Heavy tables hang between steel cabinets on beams. Each beam end is screwed to the cabinet's frame through a long slot in its cladding, which leaves a hollow under the joint. This part fills it.

- Cladding: 2 mm thick, with a horizontal slot 26 mm high.
- Behind it: an 8 mm steel frame plate with M8 threads, two to each beam end, 60 mm apart on the slot's centreline.
- In front: the beam's flat end, 5 mm steel and 120 mm wide, which should hide the part.
- Clamping force: about 16 kN a screw.
- It must not rattle, creep or rust in a workshop.
- 240 a year.

Without a packing, the screws would bend the beam's end into the slot and lose their grip. The packing has to be exactly as thick as the cladding, so it is cut from the same 2 mm DC01 sheet, where offcuts will do.

It is a round-ended strip, 90 x 25 mm. That leaves 0.5 mm above and below in the slot, and it stays hidden behind the 120 mm beam end. Two 9 mm holes at 60 mm pass the M8 screws, with 10.5 mm of steel beyond each.

The force spreads only a little through the beam's 5 mm end: from a 13 mm screw head to a ring about 19 mm across. That is some 210 mm² after the hole, so 16 kN presses there with about 75 MPa. Steel doesn't creep at that, where a plastic shim could. Zinc plating keeps off rust.

The part in build123d (millimetres):

```python
"""Beam packer."""

from functools import cache
from build123d import *

CLEAR = {3: 3.4, 4: 4.5, 5: 5.5, 6: 6.6, 8: 9, 10: 11.5}
SKIN = 2
SLOT_W = 26
BEAM_BOLTS = 60
PACKER = (90, SLOT_W - 1)
CUT = Mode.SUBTRACT


@cache
def make_packer():
    """Fills the cladding's slot behind a beam's end, so that the screws clamp through steel."""
    with BuildPart() as packer:
        with BuildSketch():
            SlotOverall(*PACKER)
            with GridLocations(BEAM_BOLTS, 0, 2, 1):
                Circle(CLEAR[8] / 2, mode=CUT)
        extrude(amount=SKIN)
    return packer.part


result = make_packer()
```
